A sprayer drone's boom is a light welded truss, and this part braces one of its sloping sides. It joins two parallel aluminium tubes, each 8 mm in diameter and 910 mm long, whose axes lie 39.4 mm apart; plates close the truss at both ends of the tubes. Ten wet nozzles, about 0.7 kg together, hang from the boom, which makes 27 N in a 4 g landing, and the rotors shake it constantly. Pesticide mist settles on everything. We need 160 a year.

The load is only a few newtons per strut, so the number of pieces to cut and hold for welding matters more than strength. I bend one 4 mm rod of 6061-T4 into a zigzag that replaces ten separate struts.

The pitch is 176 mm over five bays, 880 mm in all, which leaves 15 mm free at each end for welding the end plates. The nine bends have a 6 mm radius. Their height is set so that the outside of each bend just touches its tube, with 0.05 mm to spare. The rod therefore drops between the tubes and is welded where it touches: five places on one tube and six on the other, counting both rod ends. Solid rod has no cavity to trap spray.

CAD program (CadQuery, mm):

```python
"""Lacing."""

import math
import cadquery as cq

CHORD_D, CHORD_X, CHORD_Z, RIDGE_Z = 8, 20, 20, 54
LACING_D, LACING_R, LACING_PITCH, LACING_BAYS = 4, 6, 176, 5
TRUSS_SLANT = math.hypot(CHORD_X, RIDGE_Z - CHORD_Z)


def lacing_line():
    """A zigzag between two chords whose bends just touch them; y rises from the lower chord's axis."""
    touch, over = (CHORD_D + LACING_D) / 2 + 0.05, 0
    for _ in range(8):
        over = LACING_R * (math.hypot(1, (TRUSS_SLANT - 2 * touch + 2 * over) / (LACING_PITCH / 2)) - 1)
    points = [((k - LACING_BAYS) * LACING_PITCH / 2, TRUSS_SLANT - touch + over if k % 2 else touch - over, 0) for k in range(2 * LACING_BAYS + 1)]
    return [(x, y if 0 < k < 2 * LACING_BAYS else touch, z) for k, (x, y, z) in enumerate(points)]


points = [cq.Vector(*p) for p in lacing_line()]
radius = LACING_R
d = LACING_D

path = cq.Wire.makePolygon(points).fillet(radius)

result = (
    cq.Workplane(cq.Plane(origin=points[0], normal=points[1] - points[0]))
    .circle(d / 2)
    .sweep(path)
)
```
